The handle of a hand winch: a barrel that spins on a fixed bolt while the user cranks, often with wet or gloved hands.

Measured from the crank arm's face:
- The bolt's shoulder is 12.5 mm in diameter and 87.8 mm long.
- Its head follows, 16.6 mm in diameter and 6 mm high, and must keep the grip on.
- The hand must not rub on the bolt's head.

Also:
- It must spin freely, with some end play.
- A gloved hand is about 90 mm wide, and should feel where the grip ends.
- Hand force 200 N.
- Sun, frost and salt water, no lubrication.
- 50,000 a year.

Polypropylene runs dry on a plated bolt and does not mind salt water; black suits the sun. The plain homopolymer turns brittle near 0 °C, so for frost the grade must be an impact copolymer. At this volume one injection mould pays.

The barrel is 96 mm long and swells to nearly 27 mm in the middle. At each end a 22 mm neck and a 24.5 mm collar let the hand feel where it ends.

Solid, it would sink and cool slowly. One core pin, drawn from the outer end, hollows it and leaves six ribs, 2.6 mm thick at that end. Everything inside widens toward that end, with 0.6° of draft, so a single pull clears it. The outside parts along the axis.

The grip runs on two places. At the arm a 3 mm land with a 12.9 mm bore turns on the shoulder. At the other end a 17 mm recess turns round the bolt's head. The recess is 9 mm deep, so the head stays below the palm, and its floor, the ends of the ribs, is what the head holds. That leaves 0.8 mm of end play.

CAD program (CadQuery, mm):

```python
"""Grip."""

from math import radians, tan
import cadquery as cq

GRIP_L, GRIP_D, NECK_D, COLLAR_D, COLLAR_L, RECESS_D, RECESS_H = 96, 27, 22, 24.5, 10, 17, 9
GRIP_PLAY, GRIP_LAND, RIBS, RIB_T, CORE_DRAFT = 0.4, 3, 6, 2.6, 0.6
PIN_D = 12.5


def grip_outside():
    neck, collar = NECK_D / 2, COLLAR_D / 2
    half = [(0, 0), (PIN_D / 2, 0), (collar, 0.1), (collar, COLLAR_L), (neck, COLLAR_L + 1.5)]
    other_half = [(r, GRIP_L - z) for r, z in reversed(half)]
    section = (
        cq.Sketch()
        .polygon([*half, (GRIP_D / 2, GRIP_L / 2), *other_half, half[0]])
        .vertices(">X")
        .fillet(60)
        .reset()
        .vertices(cq.selectors.BoxSelector((neck - 0.01, -1, -1), (collar + 0.01, GRIP_L + 1, 1)))
        .fillet(1.5)
        .reset()
    )
    return cq.Workplane("XZ").placeSketch(section).revolve(360, (0, 0, 0), (0, 1, 0))


def grip_hollow():
    """What the core pin leaves: the bearing at the arm, a ribbed room, and the recess for the bolt's head."""
    draft = tan(radians(CORE_DRAFT))
    bore, seat = (PIN_D + GRIP_PLAY) / 2, GRIP_L - RECESS_H

    def ribbed(z):
        return (
            cq.Sketch()
            .circle(RECESS_D / 2 - (GRIP_L - z) * draft)
            .parray(bore + 0.05 + z * draft + bore / 2, 0, 360, RIBS)
            .rect(bore, RIB_T + 2 * (seat - z) * draft, mode="s")
            .reset()
            .vertices()
            .fillet(0.25)
            .reset()
        )

    # the bolt's head bears on the ends of the ribs
    room = (
        cq.Workplane("XY", origin=(0, 0, GRIP_LAND))
        .placeSketch(ribbed(GRIP_LAND), ribbed(seat).moved(cq.Location(cq.Vector(0, 0, seat - GRIP_LAND))))
        .loft(ruled=True)
    )
    bearing = cq.Solid.makeCone(bore, bore + GRIP_LAND * draft, GRIP_LAND)
    recess = cq.Solid.makeCone(
        RECESS_D / 2, RECESS_D / 2 + RECESS_H * draft, RECESS_H, pnt=cq.Vector(0, 0, seat)
    )
    return room.union(cq.Workplane(obj=bearing)).union(cq.Workplane(obj=recess))


result = grip_outside().cut(grip_hollow())
```
